This part holds an arm tube between the two decks of a quadcopter. One shape must serve both above and below the tube, so 16,000 are needed a year.

Datum: the tube's axis, x outward along the arm, z towards the deck.

- Tube: 18 mm outside, 1 mm wall, inner end at x = -23.5. Slots 5 mm wide and 12 mm long pierce its top and bottom, centred at x = -13.5. Motor wires leave its open end.
- Deck: inner face at z = 13, 2 mm thick, with a 6 mm hole at the origin (in the upper deck, a window of 7 x 6 mm). M3 screws reach 4 mm past its inner face at (9.5, ±9), (3, ±16), (-9.5, ±9) and (-19, ±9).

A landing on one leg bends the joint with 30.9 N m; a caught landing leg twists the tube with 9.4 N m. The decks must come off without loosening the tube. Outdoor use, damp air.

At this volume a mould pays, and PA6-GF30 gives a light, stiff half shell with every boss formed in one shot.

Bending presses the tube on a 38 mm seat with 6 x 30,900 / (18 x 38²) = 7.1 MPa, which is mild. Twist is harder, because friction on a smooth tube is uncertain. A key 5.04 mm wide fills the tube's slot; two keys carry 9.4 N m at 550 N each, or 81 MPa over straight flanks of 6.8 x 1 mm, to be tested in damp nylon.

Four M3 bolts with nut traps close the pair independently of the deck screws. Each half stops 0.25 mm short of the axis, so the bolts always squeeze the tube. A tongue and a pocket on opposite sides let identical halves interlock and carry shear along the arm.

Eight bosses have 4 mm holes, 5 mm deep, for brass inserts, since nylon threads would wear with service. A 5.7 mm ring locates the part in the deck. Ribs, coring and draft keep the walls mouldable.

The model, in build123d:

```python
"""Root clamp. The same half lies under and over each tube. The halves nowhere butt, so all four bolts squeeze the tube; each one's tongue fits the other's pocket."""

import functools
import math
from build123d import *

BODY_GAP = 26
M3_CLEAR = 3.4
NUT_AF = 5.7  # traps for M3 lock nuts; a cap head turns freely in them
INSERT_D = 4
INSERT_HOLE = 5
TUBE_D = 18
TUBE_ROOT = -23.5
KEYWAY_L, KEYWAY_W, KEYWAY_INSET = 12, 5, 10  # the tube's slots, above and below; the inset runs from its inner end to their middle
KEY_TIGHT, KEY_END_PLAY, KEY_H, KEY_LEAD = 0.04, 0.2, 1.9, 0.3  # a key in every clamp half fills its keyway from flank to flank
DRAFT, PIN_DRAFT, SHUT_DRAFT = 1, 0.5, 3
WALL, RIB = 2.4, 2
COLLAR_R = TUBE_D / 2 + WALL
CLAMP_GAP = 0.5
BORE_LEAD, BORE_LEAD_H = 0.3, 2.5  # the bore opens toward the split, so that it can't nip the tube
ROOT_NOSE, ROOT_BACK, ROOT_HALF = 14.5, 1.3, 19.2
FLANK_SET = 4.4  # the flanks pass this far outside the wing screws
SCREW_ROW, SCREW_X = 9, 9.5
WING_X, WING_Y, INNER_X = 3, 16, -19
ROOT_SCREWS = [(x, side * y) for x, y in ((SCREW_X, SCREW_ROW), (WING_X, WING_Y), (-SCREW_X, SCREW_ROW), (INNER_X, SCREW_ROW)) for side in (1, -1)]
ROOT_BOLTS = [(x, side * y) for x, y in ((-2.5, 12.3), (-14, 14.5)) for side in (1, -1)]  # they close the clamp, under the plates
INSERT_BOSS, BOLT_BOSS, BOLT_SEAT, BOLT_WEB = 8.2, 9.6, 4.4, 8
WING_CORE, WING_CORE_DEPTH, CROSS_RIB = 3, 8.5, 3
ROOT_CORES = [(x, side * y) for x, y in ((10.5, 11.6), (-8.5, 11.8)) for side in (1, -1)]  # they core the wall under two pairs of inserts
ROOT_CORE_D, ROOT_CORE_H = 2, 6
TONGUE, TONGUE_H, TONGUE_PLAY = 4, 3, 0.4  # tight along the arm and free across it, it carries the shear over the split
LOCATOR_D = 5.8
LOCATOR_CORE = 3
LOCATOR_H = 1.2
UP = (Align.CENTER, Align.CENTER, Align.MIN)
DOWN = (Align.CENTER, Align.CENTER, Align.MAX)
FLIP = Rot(180, 0, 0)


def tan(degrees):
    return math.tan(math.radians(degrees))


def symmetric(half):
    """A whole outline from its +x half."""
    return half + [(-x, y) for x, y in reversed(half)]


def post(foot_d, height, draft=DRAFT):
    """A round boss or core pin that stands on z = 0 and narrows upward."""
    return Solid.make_cone(foot_d / 2, foot_d / 2 - height * tan(draft), height)


def tube_seat(start, end, split_z, key_x):
    """The room of the tube in half a clamp, eased at the split, with a key left hanging from its crown."""
    radius = TUBE_D / 2
    with BuildPart(mode=Mode.PRIVATE) as key:
        with BuildSketch(Plane.XY.offset(radius - KEY_H)):
            with Locations((key_x, 0)):
                SlotOverall(KEYWAY_L - KEY_END_PLAY, KEYWAY_W + KEY_TIGHT)
        extrude(amount=2 * KEY_H)
        chamfer(key.edges().group_by(Axis.Z)[0], KEY_LEAD)
    with BuildPart(mode=Mode.PRIVATE) as seat:
        with BuildSketch(Plane.YZ.offset(start)):
            Circle(radius)
            Polygon(*symmetric([(radius + BORE_LEAD, split_z), (radius - 2 * BORE_LEAD, split_z + BORE_LEAD_H)]), align=None)
        extrude(amount=end - start)
        add(key.part, mode=Mode.SUBTRACT)
    return seat.part


def nut_traps(places, seat_z):
    """Six-sided pockets, from their seats upward."""
    with BuildPart(mode=Mode.PRIVATE) as traps:
        with BuildSketch(Plane.XY.offset(seat_z)):
            with Locations(*places):
                RegularPolygon(NUT_AF / 2, 6, major_radius=False)
        extrude(amount=COLLAR_R, taper=-PIN_DRAFT)
    return traps.part


def root_nose(inset):
    """Plan of the root clamp's arrow head, whose flanks lie at 45 degrees; with inset, of the pocket in it."""
    flank = WING_X + WING_Y + (FLANK_SET - inset) * math.sqrt(2)
    back, front, wide = ROOT_BACK + inset, ROOT_NOSE - inset, ROOT_HALF - inset
    half = [(back, wide), (flank - wide, wide), (front, flank - front)]
    return [(x, -y) for x, y in half] + half[::-1]


@functools.cache
def root_clamp_skin():
    """A half pipe with a walled nose, eight bosses that bear on the plate, four pockets for the bolts, and ribs between them."""
    split_face, plate_face = Plane.XY.offset(CLAMP_GAP / 2), Plane.XY.offset(BODY_GAP / 2)
    height = (BODY_GAP - CLAMP_GAP) / 2
    with BuildPart(mode=Mode.PRIVATE) as skin:
        with BuildSketch(split_face):
            Polygon(*root_nose(0), align=None)
        extrude(amount=height, taper=DRAFT)
        with BuildSketch(plate_face):
            Polygon(*root_nose(WALL), align=None)
        extrude(amount=WALL - height, taper=DRAFT, mode=Mode.SUBTRACT)
        with BuildSketch(Plane.YZ.offset(TUBE_ROOT)):
            Circle(COLLAR_R)
        extrude(amount=ROOT_NOSE - RIB - TUBE_ROOT)
        for x, way in ((TUBE_ROOT, 1), (ROOT_NOSE, -1)):
            split(bisect_by=Plane((x, 0, 0), z_dir=(way, 0, -tan(SHUT_DRAFT))))
        with BuildSketch(split_face):
            with Locations((-SCREW_X, 0), (INNER_X, 0)):
                Rectangle(CROSS_RIB, 2 * SCREW_ROW)
        extrude(amount=height, taper=PIN_DRAFT)
        for places, boss in ((ROOT_SCREWS, INSERT_BOSS), (ROOT_BOLTS, BOLT_BOSS)):
            with Locations(*[(x, y, CLAMP_GAP / 2) for x, y in places]):
                add(post(boss, height, PIN_DRAFT))
        # Webs from each bolt's boss to the two inserts beside it
        with BuildSketch(split_face):
            for x, y in ROOT_BOLTS:
                for u, v in sorted(ROOT_SCREWS, key=lambda at: math.dist(at, (x, y)))[:2]:
                    with Locations(((x + u) / 2, (y + v) / 2)):
                        Rectangle(math.dist((x, y), (u, v)), BOLT_WEB, rotation=math.degrees(math.atan2(v - y, u - x)))
        extrude(amount=height, taper=PIN_DRAFT)
        with Locations((0, 0, TUBE_D / 2)):
            add(post(LOCATOR_D, (BODY_GAP - TUBE_D) / 2 + LOCATOR_H, PIN_DRAFT))
        chamfer(skin.edges().group_by(Axis.Z)[-1], KEY_LEAD)
        split(bisect_by=split_face)
        add(nut_traps(ROOT_BOLTS, BOLT_SEAT), mode=Mode.SUBTRACT)
        with Locations(*[(x, y, BODY_GAP / 2) for x, y in ROOT_SCREWS]):
            Cylinder(INSERT_D / 2, INSERT_HOLE, align=DOWN, mode=Mode.SUBTRACT)
        with Locations(*[Pos(WING_X, y, BODY_GAP / 2) * FLIP for y in (WING_Y, -WING_Y)]):
            add(post(WING_CORE, WING_CORE_DEPTH), mode=Mode.SUBTRACT)
        with Locations((0, 0, COLLAR_R)):
            add(post(LOCATOR_CORE, COLLAR_R, -DRAFT), mode=Mode.SUBTRACT)
    return skin.part


with BuildPart() as clamp:
    add(root_clamp_skin())
    add(tube_seat(TUBE_ROOT, ROOT_NOSE, CLAMP_GAP / 2, TUBE_ROOT + KEYWAY_INSET), mode=Mode.SUBTRACT)
    with Locations(*ROOT_BOLTS):
        add(post(M3_CLEAR, BOLT_SEAT, PIN_DRAFT), mode=Mode.SUBTRACT)
    with Locations(*ROOT_CORES):
        add(post(ROOT_CORE_D, ROOT_CORE_H), mode=Mode.SUBTRACT)
    with Locations((WING_X, WING_Y, CLAMP_GAP / 2)):
        Box(TONGUE + KEY_TIGHT, TONGUE, TONGUE_H, align=DOWN)
    chamfer(clamp.edges().group_by(Axis.Z)[0], KEY_LEAD)
    with Locations((WING_X, -WING_Y, CLAMP_GAP / 2)):
        Box(TONGUE, TONGUE + TONGUE_PLAY, TONGUE_H, align=UP, mode=Mode.SUBTRACT)

result = clamp.part
```
